At each end of a robot's levelling rod, a ball bearing is clamped beside a steel plate by a pin with a screw through it. This piece sets the distance between bearing and plate.

- Pin: 20 mm in diameter, passing right through.
- Bearing: 20 x 42 x 12 mm, sealed. Its inner ring is 27 mm across; seal and outer ring must turn freely.
- Distance from bearing to plate: 5.62 mm.
- The rod's eye turns round this piece. It has a 37 mm opening for the first 3.5 mm from the bearing.
- Clamping force: about 16 kN.
- Card dust should be kept from the bearing.
- Two per robot, 300 a year.

The clamping force has to pass through the inner ring only. A nose 26 mm across and 1 mm long does that, and holds the rest of the piece 1 mm away from the seal. Its chamfered 20.2 mm bore leaves 178 mm² of face, so 16 kN gives 90 MPa.

Behind the nose the body widens to 36.4 mm. It fills the eye's 37 mm opening to within 0.3 mm all round, which leaves little way in for dust. It also spreads the clamping force over the plate, at about 25 MPa.

The length is 5.62 mm, as the bearing's place requires. I turn it from C45 tube, part it off, face it to length and blacken it. The 0.2 mm of play on the pin makes it easy to thread on during assembly.

The part in CadQuery (millimetres):

```python
"""Levelling spacer. Its nose at z = 0 bears on the inner ring, and its body lies in the eye's lip."""

import cadquery as cq

T16 = 15.88
LEAD_IN = 0.5
CHEEK_OUT = 118
CHEEK_IN = CHEEK_OUT - T16
SPACER_PLAY = 0.6
TRIANGLE_W = 63
PIN_D = 20
PIN_COLLAR = 26
LEVEL_BEARING = (20, 42, 12)
LEVEL_LIP_D = 37
LEVEL_W = -(CHEEK_IN + TRIANGLE_W + T16) / 2  # the bearings' middle, midway between the plates at the rod's two ends, here called cheek and triangle
LEVEL_COLLAR = CHEEK_IN + LEVEL_W - LEVEL_BEARING[2] / 2

nose = cq.Workplane("XY").circle(PIN_COLLAR / 2).extrude(1)
body = (
    cq.Workplane("XY", origin=(0, 0, 1))
    .circle((LEVEL_LIP_D - SPACER_PLAY) / 2)
    .extrude(LEVEL_COLLAR - 1)
    .edges("%CIRCLE")
    .chamfer(LEAD_IN)
)

result = (
    body.union(nose)
    .faces(">Z")
    .workplane(origin=(0, 0, 0))
    .hole(PIN_D + 0.2)
    .edges("%CIRCLE")
    .edges(cq.selectors.RadiusNthSelector(0))
    .chamfer(LEAD_IN)
)
```
